Two runners climb this upright part of a farm jack and hang on it by sprung pins. Heights are from its foot. The pins enter from one side and stop 2 mm past the part's middle plane. Each is 13.7 mm in diameter, with a flat underneath, 8.9 mm wide and 5.2 mm below its axis. They need twenty seats, the lowest at 36.5 mm and the rest 21 mm apart. The runners' ways are 52.4 × 23.4 mm and bear on the outer 10 mm at each edge. The foot stands in a slot 51.8 mm long, between two faces 10.8 mm apart, with an M8 bolt at 21.5 mm. An M12 bolt at 494 mm holds a clamp. One seat carries up to 26 kN, and the load bends the part in its wide direction with 1.51 kN·m. It works outdoors, oiled by hand, and 20,000 are made a year.

The runners need edges to slide on and the pins need a web to hang in, so the bar is an I-section, 51 × 22 mm with a 10 mm web. The pins then enter by 7 mm. It is 520 mm long, which leaves 26 mm above the clamp's bolt.

Each hole is 20 × 15 mm. The pin is 12 mm high over its flat, so it has 3 mm to spare as it clicks in. The hole's flat bottom is 9.2 mm wide and carries the pin's whole flat. The rungs between are 6 mm high. As a beam built in at both ends, a rung sees 40 N·m at its middle under 26 kN, or 670 MPa on 60 mm³. That calls for C45 hardened to 30 HRC, which yields at roughly 720. The 4.5 mm corners thicken the rung toward its ends.

Across a hole the section modulus is about 7,400 mm³, so bending gives 205 MPa.

The bar is hot-rolled, as it has one section all along and its parallel edges have no draft for a forging die. The holes are pierced hot. So the inner flanks slope and the corners are round. The bolt holes are machined. Powder coat keeps the rain off, and oil must do so where the runners wear it away.

CAD program (CadQuery, mm):

```python
"""Bar."""

import math
import cadquery as cq

BAR_W, BAR_T, BAR_L = 51, 22, 520
FLANGE_TIP, FLANGE_ROOT, BAR_CORNER = 6.5, 8.5, 2
FLANGE_FILLET = 3
WEB = 10
HOLES, PITCH, HOLE_W, HOLE_H, HOLE_R, FIRST_HOLE_Z = 20, 21, 20, 15, 4.5, 50
BASE_BOLT_Z, BASE_BOLT_HOLE = 27.5, 8.4  # ISO 273 fine for M8, so that the class 8.8 bolt takes its share of the bar's lean
CLAMP_Z, CLAMP_BOLT_HOLE = 500, 13.5  # ISO 273 for M12
PLATE_T = 6
HOLE_ROW = [FIRST_HOLE_Z - PLATE_T + k * PITCH for k in range(HOLES)]
BASE_BOLT_AT = (0, BASE_BOLT_Z - PLATE_T)
BOLT_HOLES = [(BASE_BOLT_AT, BASE_BOLT_HOLE), ((0, CLAMP_Z - PLATE_T), CLAMP_BOLT_HOLE)]


def bar_section():
    x, y = BAR_W / 2, BAR_T / 2
    quarter = [(x - FLANGE_ROOT, WEB / 2), (x - FLANGE_TIP, y), (x, y)]
    right = [*quarter, *[(u, -v) for u, v in quarter[::-1]]]
    return [*right, *[(-u, v) for u, v in right[::-1]]]


def climbing_hole():
    r, h = HOLE_W / 2, HOLE_H / 2
    flat = math.sqrt(r**2 - h**2)
    return (
        cq.Workplane("XZ", origin=(0, BAR_T / 2, 0))
        .moveTo(-flat, h)
        .lineTo(flat, h)
        .threePointArc((r, 0), (flat, -h))
        .lineTo(-flat, -h)
        .threePointArc((-r, 0), (-flat, h))
        .close()
        .extrude(BAR_T)
        .edges("|Y")
        .fillet(HOLE_R)
    )


bar = (
    cq.Workplane("XY")
    .polyline(bar_section())
    .close()
    .extrude(BAR_L)
    .edges("|Z and (not (>Y or <Y))")
    .fillet(FLANGE_FILLET)
    .edges("|Z and (>Y or <Y)")
    .fillet(BAR_CORNER)
)

hole = climbing_hole()
for z in HOLE_ROW:
    bar = bar.cut(hole.translate((0, 0, z)))

front = cq.Workplane("XZ", origin=(0, -BAR_T / 2, 0))
for at, diameter in BOLT_HOLES:
    bar = bar.copyWorkplane(front).pushPoints([at]).hole(diameter)

result = bar
```
